Battery packs slide into an open rack under a drone and need something to be strapped up against. Please design that stop.

Datum: the craft's centre plane and the packs' mid-height. The rack's front frame has two upright legs, 8 mm wide, with M3 threads in their front faces 84 mm each side of centre at mid-height. The packs' front ends come level with those faces; together they are 153 mm wide and 65 mm high. Two hook-and-loop straps, 20 mm wide and 1 mm thick, run round the stop 29 mm each side of centre. The tank's wall stands 17 mm in front of the legs.

The packs weigh 3.8 kg; allow 4 g forward, 150 N spread across the stop. It gets wet with spray. 400 a year.

A straight flat bar does this job, and 6061-T6 flat is stocked in the section I want, so the work is one saw cut and two drilled holes.

The bar is 176 mm long, which brings its ends level with the legs' outer edges, and carries 3.4 mm holes at 84 mm each side. At 20 x 3 mm it leaves 14 mm to the tank for the straps and screw heads.

Spread over the packs' 153 mm, 150 N bends it with 150 x (168 / 4 - 153 / 8) = 3,430 N mm. On a section modulus of 30 mm³ that is 114 MPa, under half the yield strength. It bows about 3 mm and springs back, which the gap to the tank allows. Tumbling takes the burrs off the edges that the straps run over, and anodising protects it from the spray.

The model, in build123d:

```python
"""Rack stop. The straps draw the packs forward against it. Drawn flat: x runs across the frame."""

from build123d import *

PLATE_T = 3
CLEAR = {3: 3.4, 4: 4.5, 5: 5.5}
UP, DOWN = (Align.CENTER, Align.CENTER, Align.MIN), (Align.CENTER, Align.CENTER, Align.MAX)
SIDES = (1, -1)


def bored(places, d, depth):
    with Locations(*places):
        Cylinder(d / 2, depth, align=DOWN, mode=Mode.SUBTRACT)


HOOP_HALF = 88
HOOP_BAR = 8
STOP_WIDE = 20
STOP_SCREWS = [side * (HOOP_HALF - HOOP_BAR / 2) for side in SIDES]

with BuildPart() as bar:
    Box(2 * HOOP_HALF, STOP_WIDE, PLATE_T, align=UP)
    bored([Pos(x, 0, PLATE_T) for x in STOP_SCREWS], CLEAR[3], PLATE_T)

result = bar.part
```
